Left half (x below 0) of the frame that leads balls to two throwing wheels. The other half closes it at x = 0. Datum: machine axis at mid-height, front −y, z up.

- Balls, up to 40.6 mm, fall through an oval hole, 60 (x) x 46 mm, at y 45, z 65. They must roll by themselves to the nip at y −34, z −1.
- Wheels: 36 x 12 mm, centred on x = 0, axes at y −27.6, z 35.4 and y −40.4, z −37.4. Their 38 mm gap governs the throw; each pushes back with 5 N.
- Motors: faces at x −11.5, 24.4 mm cans, 6.4 mm pilots, two M3 holes on 17 mm taking 2 mm of an M3 x 4 screw.
- Floor: top at z −65; 2.9 mm screws from below at x −4.5, y −14 and 32.
- Deck: underside at z 65. A socket round its oval hole, 4 mm deep, fits over the chute's mouth, 64 x 50 mm outside, with 0.2 mm play all round. At the front a rib, its lower edge at z 61.5, rests on this part, and a 2.9 mm screw along x at y −14, z 58.4 holds it.
- Feed motor: hangs from the deck on the machine axis, 15.5 mm across, its tags down to z 48.4 and its wires to about z 44.
- Four 1.2 mm motor wires cross to +x at the floor, near y 9.

30,000 a year; parcel drops.

The gap between the wheels governs speed and pinch, so both motor seats belong in this one moulding, formed by the same core. Assembly can shift their 74 mm spacing only by the play of the motors' pilots, 0.1 mm each.

ABS, injection moulded, drawn along x but for the two screw holes in the feet, which run along z and need a slide. The ball's path bends, and a closed bend couldn't be cored; split at x = 0, each half of it lies open. The bore is 44 mm. It turns with a 45 mm radius and then falls 5° all the way to the tyres, so a ball can't come to rest short of them.

A 2 mm web on the parting plane ties chute, wheel guards and feet together. The guards have a radius of 20.5 mm and leave the tyres 2.5 mm. Their 2 mm end walls are the motor seats, so an M3 x 4 screw enters the can by 2 mm.

Four screw bosses and two pins take the other half. A stay above the upper guard holds the deck's screw. The web is cut away by 6 mm at the floor for the wires, and a small fork on the chute holds a passing lead.

The model, in build123d:

```python
"""Carrier motor half."""

from math import cos, radians, sin, tan
from build123d import *

WALL, ROOT_R, LEAD_IN = 2, 0.5, 0.3
DRAFT = 1
CORE_DRAFT = 0.6  # ribs, bosses and core pins
BIG_PILOT = 2.3
BIG_BOSS = 6.2
BIG_DEPTH = 8.4
DISC_Z = 65
RIB_H = 3.5
POCKET_R = 45
CHUTE_D, DROP_L, DROP_W, DROP_RING_H = 44, 60, 46, 4
NIP_Y, NIP_Z, LAUNCH_ANGLE = -34, -1, 10
WHEEL_D = 36
WHEEL_GAP = 38
BEND_R, GUIDE_FALL = 45, 5
GUARD_R, GUARD_X, SEAT_R = 20.5, 9.5, 14
MOTOR_PILOT_D = 6.4
MOTOR_PITCH = 17
CARRIER_SCREWS = [(4, 33), (61, -3), (32, -34), (-6, -44)]
CARRIER_PINS, PIN_D = [(12.5, 37.5), (46, -22)], 3
STAY_Y, STAY_Z = -14, DISC_Z - RIB_H - BIG_BOSS / 2
FOOT_X, FOOT_Y, FOOT_H, FOOT_W = 4.5, (-14, 32), 10, 6.4
LEAD_WAY_Y, LEAD_WAY_W, LEAD_WAY_H, FORK_W = 9, 16, 6, 7.6
WEB_EDGE, WEB_TOP, WEB_STEP, WEB_KNEE = POCKET_R + CHUTE_D / 2 + 5, 59, (17, 42), -7
WHEEL_OFFSET = (WHEEL_D + WHEEL_GAP) / 2
LAUNCH = Vector(0, -cos(radians(LAUNCH_ANGLE)), sin(radians(LAUNCH_ANGLE)))
ACROSS = Vector(0, sin(radians(LAUNCH_ANGLE)), cos(radians(LAUNCH_ANGLE)))
NIP = Vector(0, NIP_Y, NIP_Z)
WHEEL_AXES = [NIP + ACROSS * WHEEL_OFFSET, NIP - ACROSS * WHEEL_OFFSET]
GUIDE = Vector(0, -cos(radians(GUIDE_FALL)), -sin(radians(GUIDE_FALL)))
GUIDE_UP = Vector(0, GUIDE.Z, -GUIDE.Y)
GUIDE_L = (NIP_Y - POCKET_R + BEND_R + BEND_R * GUIDE_UP.Y) / GUIDE.Y
GUIDE_START = NIP - GUIDE * GUIDE_L
BEND_CENTRE = GUIDE_START + GUIDE_UP * BEND_R
FORK_AT = (BEND_CENTRE.Y + 2, BEND_CENTRE.Z - BEND_R)
ON_BASE = (Align.CENTER, Align.CENTER, Align.MIN)
X = Vector(1, 0, 0)
Y = Vector(0, 1, 0)


def facing(point, way):
    """A place whose z axis points that way."""
    return Plane(origin=point, z_dir=way).location


def boss(d, height, draft=CORE_DRAFT, mode=Mode.ADD):
    """A round boss or hole that narrows from its base; a negative draft widens it."""
    return Cone(d / 2, d / 2 - height * tan(radians(draft)), height, align=ON_BASE, mode=mode)


def bore(d, depth):
    """A drafted hole with a lead-in at its mouth."""
    boss(d, depth, mode=Mode.SUBTRACT)
    Cone(d / 2 + LEAD_IN, d / 2 - LEAD_IN, 2 * LEAD_IN, align=ON_BASE, mode=Mode.SUBTRACT)


def turned(points):
    """A solid of revolution about z through (radius, height) points."""
    with BuildPart() as solid:
        with BuildSketch(Plane.XZ):
            Polygon(*points, align=None)
        revolve(axis=Axis.Z)
    return solid.part


def drop_hole(z, grow=0.0):
    """The oval hole that the balls fall through; at the height z, and so much larger."""
    with BuildSketch(Plane.XY.offset(z)) as hole:
        with Locations((0, POCKET_R)):
            Ellipse(DROP_L / 2 + grow, DROP_W / 2 + grow)
    return hole.sketch


def ball_way(grow=0.0):
    """Funnel, bend and guide as one solid, so much larger than their bore; it falls all the way to the tyres."""
    with BuildSketch(Plane(origin=BEND_CENTRE + Y * BEND_R)) as throat:
        Circle(CHUTE_D / 2 + grow)
    with BuildPart() as way:
        loft([throat.sketch, drop_hole(DISC_Z - DROP_RING_H, grow), drop_hole(DISC_Z, grow)], ruled=True)
        revolve(throat.sketch, Axis(BEND_CENTRE, -X), 90 - GUIDE_FALL)
        with Locations(Plane(origin=GUIDE_START, x_dir=X, z_dir=GUIDE)):
            Cylinder(CHUTE_D / 2 + grow, GUIDE_L + 10, align=ON_BASE)
    return way.part


def wheel_places(side, x=0.0):
    """On the two wheel axes, facing outward, with x along the line of flight."""
    return [Plane(origin=axis + X * (side * x), x_dir=LAUNCH, z_dir=X * side).location for axis in WHEEL_AXES]


def ahead_of_nip(side):
    """All that lies ahead of the carrier's drafted front face."""
    with BuildPart() as block:
        with Locations(Plane(origin=NIP + LAUNCH, x_dir=ACROSS, z_dir=LAUNCH + X * (side * tan(radians(3))))):
            Box(200, 100, 60, align=ON_BASE)
    return block.part


def wheel_room():
    """Half the hollow of a wheel guard."""
    with BuildPart() as room:
        boss(2 * GUARD_R, GUARD_X, DRAFT)
        fillet(room.edges().group_by(Axis.Z)[-1], 2 * ROOT_R)
    return room.part


def carrier_half(side):
    """A web on the centre plane with half the chute, two wheel guards and two feet; side is -1 or 1 along x."""
    front, rear = FOOT_Y[0] - FOOT_W / 2, FOOT_Y[1] + FOOT_W / 2
    upper, lower = [(axis.Y, axis.Z) for axis in WHEEL_AXES]
    with BuildPart() as half:
        add(ball_way(WALL))
        split(bisect_by=Plane.YZ, keep=Keep.TOP if side > 0 else Keep.BOTTOM)
        with BuildSketch(Plane.YZ):
            Polygon(
                upper, lower, (-30, -51), (front, -58), (front, -DISC_Z), (rear, -DISC_Z), (rear, -56),
                (WEB_EDGE, WEB_KNEE), (WEB_EDGE, WEB_TOP), (WEB_STEP[0], WEB_TOP), WEB_STEP, (FOOT_Y[0], WEB_STEP[1]), align=None,
            )
            with Locations((LEAD_WAY_Y, -DISC_Z)):
                RectangleRounded(LEAD_WAY_W, 2 * LEAD_WAY_H, 3, mode=Mode.SUBTRACT)
        extrude(amount=side * WALL)
        with Locations(*wheel_places(side)):
            boss(2 * (GUARD_R + WALL), GUARD_X + WALL, DRAFT)
            add(wheel_room(), mode=Mode.SUBTRACT)
        add(ahead_of_nip(side), mode=Mode.SUBTRACT)
        add(ball_way(), mode=Mode.SUBTRACT)
        for y in FOOT_Y:
            with BuildSketch(Plane.XY.offset(-DISC_Z)):
                with Locations((side * FOOT_X, y)):
                    Circle(FOOT_W / 2 - 0.1)
                    Polygon((0, FOOT_W / 2 - 0.1), (0, 0.1 - FOOT_W / 2), (side * (WALL - FOOT_X), -FOOT_W / 2), (side * (WALL - FOOT_X), FOOT_W / 2), align=None)
            extrude(amount=FOOT_H)
            with Locations((side * FOOT_X, y, -DISC_Z)):
                bore(BIG_PILOT, BIG_DEPTH)
        # A fork on the chute holds the leads that pass on this side
        with BuildSketch(Plane.YZ.offset(side * (CHUTE_D / 2 + 0.5))):
            with Locations(FORK_AT), GridLocations(FORK_W, 0, 2, 1):
                RectangleRounded(1.5, 5, 0.5)
        extrude(amount=side * 8, taper=CORE_DRAFT)
    return half.part


with BuildPart() as half:
    add(carrier_half(-1))
    # A stay on the upper guard carries the front of the deck, by a rib and a screw
    with BuildSketch(Plane.YZ):
        with Locations((STAY_Y, DISC_Z - RIB_H)):
            Rectangle(BIG_BOSS + 1, DISC_Z - RIB_H - WEB_STEP[1], align=(Align.CENTER, Align.MAX))
        with Locations((WHEEL_AXES[0].Y, WHEEL_AXES[0].Z)):
            Circle(GUARD_R + WALL / 2, mode=Mode.SUBTRACT)
    extrude(amount=-WALL)
    with Locations(*wheel_places(-1, GUARD_X)):
        Cylinder(SEAT_R, WALL, align=ON_BASE)
        Cylinder(MOTOR_PILOT_D / 2 + 0.1, WALL, align=ON_BASE, mode=Mode.SUBTRACT)
        with GridLocations(MOTOR_PITCH, 0, 2, 1):
            Cylinder(1.65, WALL, align=ON_BASE, mode=Mode.SUBTRACT)
    with Locations(*[facing((0, y, z), -X) for y, z in (*CARRIER_SCREWS, (STAY_Y, STAY_Z))]):
        boss(BIG_BOSS, BIG_DEPTH + 1.4)
        bore(BIG_PILOT, BIG_DEPTH)
    with Locations(*[(0, y, z) for y, z in CARRIER_PINS]), Locations(Plane.YZ):
        add(turned([(0, 0), (PIN_D / 2 - 0.1, 0), (PIN_D / 2 - 0.13, 2.2), (PIN_D / 2 - 0.6, 2.8), (0, 2.8)]))

result = half.part
```
